Walls and racking legs scrape the ends of a scrubber's squeegee. A free-turning roller at each end must take that contact.
- Axle: a fixed upright stainless pin, 12 mm across, on the beam. The space between its lower shoulder and the washer on top is 30 mm.
- The pin's axis lies 31 mm inside the beam's side edge. The wiping rubber's tip stands 19 mm beyond that edge, and the wall must meet the roller no later than the tip.
- Passing speed up to 1.1 m/s.
- Worst push, when the machine drives against a post: 880 N.
- It must not mark painted walls or catch on ledges.
- Water and grit, no lubrication.
- 400 a year.

Reach sets the diameter: 31 + 19 mm gives a radius of 50 mm, so the roller is 100 mm across.

It is turned from acetal bar. That runs on a wet stainless pin without grease, takes up little water and is soft enough for painted walls. At 400 a year turning needs no mould.

The bore is 12.2 mm, for 0.2 mm of play. No separate bearing is needed: 880 N on 12 × 29.5 mm is 2.5 MPa, and at 1.1 m/s the bore slides at only 0.13 m/s.

The height is 29.5 mm, which leaves 0.5 mm in the 30 mm space, so the washer can be tightened without clamping the roller.

Both rims fall away in two steps, by 2 mm and then 5 mm more in radius. The roller thus rides over ledges instead of catching on them.

The model, in CadQuery:

```python
"""Guard roller."""

import cadquery as cq

ROLLER_D = 100
ROLLER_H = 29.5
BORE_R = 6.1

result = (
    cq.Workplane("XZ")
    .polyline(
        [
            (ROLLER_D / 2 - 7, 0),
            (ROLLER_D / 2 - 2, 2.5),
            (ROLLER_D / 2, 8),
            (ROLLER_D / 2, ROLLER_H - 8),
            (ROLLER_D / 2 - 2, ROLLER_H - 2.5),
            (ROLLER_D / 2 - 7, ROLLER_H),
            (BORE_R, ROLLER_H),
            (BORE_R, 0),
        ]
    )
    .close()
    .revolve(360, (0, 0, 0), (0, 1, 0))
)
```
